Datum: the floor of the end cap's recess and the housing's axis.

- Carries electronics inside a sealed tube of 128 mm bore and conducts up to 25 W from them to the cap, which the sea cools.
- The cap's recess is 116 mm across and 14 mm deep, with M4 threads at ±24 mm, 10 mm below the axis.
- A 90 x 150 mm circuit board goes above, on 6 mm spacers, with M3 screws at ±39 mm, 38 and 174 mm from the floor.
- Potted modules hang below on M3 screws at ±28 mm, 50, 102, 134 and 166 mm from the floor.
- A guide ring screws to the free end: M4 at ±18 mm, 22 mm below the axis.
- Dry air inside; 60 a year.

Heat decides the section. From the middle of the largest module to the cap is about 76 mm. A 6061 floor 92 mm wide and 10 mm thick conducts that at 0.5 K/W, so 25 W costs 12 K before the joints. Thin bent sheet would run much hotter, so I mill the tray from flat bar.

At one end an upright lip, 8 mm thick and 24 mm high, bolts flat on the recess floor, so heat crosses a broad face. The lower corners lie 53 mm from the axis, inside the recess's 58 mm radius.

The floor is 182 mm long. It has M3 threads for the board and 3.4 mm clearance holes for the modules, which are screwed from above. Its 10 mm thickness also takes the guide ring's M4 threads in the end face.

CAD program (FreeCAD, mm):

```python
"""Tray. It leads the modules' heat into the cap and the sea: 1 K/W with its joints, or 25 K at the most.

The origin is on the housing's axis, 102 mm from the recess floor, which is y = -102; y runs from the cap toward the free end, and z up."""

import FreeCAD as App
import Part
from FreeCAD import Vector

SIDES = (1, -1)
DOWN = Vector(0, 0, -1)
AHEAD = Vector(0, -1, 0)
ASTERN = Vector(0, 1, 0)
PITCH = {3: 0.5, 4: 0.7, 5: 0.8, 6: 1, 8: 1.25, 10: 1.5, 12: 1.75}
CLEAR = {3: 3.4, 4: 4.5, 5: 5.5, 6: 6.6, 8: 9, 10: 11, 12: 12.5}
HOUSING_LENGTH = 220
CAP_SPIGOT = 22
CAP_RECESS = (116, 14)
CAP_FLOOR = HOUSING_LENGTH / 2 - CAP_SPIGOT + CAP_RECESS[1]
TRAY_FLOOR, TRAY_WALL, TRAY_WIDTH, TRAY_TOP, TRAY_END, TRAY_LIP, TRAY_SCREW = 10, 8, 92, -17, 80, -3, (24, -10)
FOOT_SCREW_X = 18
MODULE_X, LONG_MODULE_Y, SHORT_MODULE_Y = 28, (-52, 0), (32, 64)
BOARD_Y = 4
BOARD_SCREWS = (78, 136)


def both(*points):
    """Each point and its twin on the other side."""
    return [(s * p[0], *p[1:]) for s in SIDES for p in points]


def grid(width, length):
    return both((width / 2, -length / 2), (width / 2, length / 2))


def level(points, z):
    return [(x, y, z) for x, y in points]


def plain(d, depth, along, places, **more):
    return [dict(at=at, along=along, d=d, depth=depth, **more) for at in places]


def tapped(size, depth, along, places, through=False):
    """Tapped holes; a blind one is drilled three pitches deeper than its thread."""
    pitch = PITCH[size]
    core = round(size - pitch + 0.01, 1)
    return plain(core, depth if through else depth + 3 * pitch, along, places, tap=size, tap_depth=depth)


def drill(piece, holes):
    """Cuts the holes into the piece."""
    for hole in holes:
        at, along = Vector(*hole["at"]), hole["along"]
        piece = piece.cut(Part.makeCylinder(hole["d"] / 2, hole["depth"], at, along))
        if "tap" in hole:
            piece = piece.cut(Part.makeCylinder(hole["tap"] / 2, hole["tap_depth"], at, along))
    return piece


MODULE_SCREWS = both(*[(MODULE_X, y) for y in LONG_MODULE_Y + SHORT_MODULE_Y])
TRAY_Z, LIP_FACE = TRAY_TOP - TRAY_FLOOR, TRAY_WALL - CAP_FLOOR
BOARD_HOLES, FOOT_SCREWS = [(x, BOARD_Y + y) for x, y in grid(*BOARD_SCREWS)], both((FOOT_SCREW_X, TRAY_TOP - TRAY_FLOOR / 2))
FLOOR_HOLES = plain(CLEAR[3], TRAY_FLOOR, DOWN, level(MODULE_SCREWS, TRAY_TOP)) + tapped(3, TRAY_FLOOR, DOWN, level(BOARD_HOLES, TRAY_TOP), through=True)
END_HOLES = plain(CLEAR[4], TRAY_WALL, ASTERN, both((TRAY_SCREW[0], -CAP_FLOOR, TRAY_SCREW[1]))) + tapped(4, 9, AHEAD, [(x, TRAY_END, z) for x, z in FOOT_SCREWS])

profile = [(-CAP_FLOOR, TRAY_Z), (TRAY_END, TRAY_Z), (TRAY_END, TRAY_TOP), (LIP_FACE, TRAY_TOP), (LIP_FACE, TRAY_LIP), (-CAP_FLOOR, TRAY_LIP)]
outline = Part.makePolygon([Vector(-TRAY_WIDTH / 2, y, z) for y, z in profile + profile[:1]])
part = Part.Face(outline).extrude(Vector(TRAY_WIDTH, 0, 0))

result = drill(part, FLOOR_HOLES + END_HOLES)
Part.show(result)
```
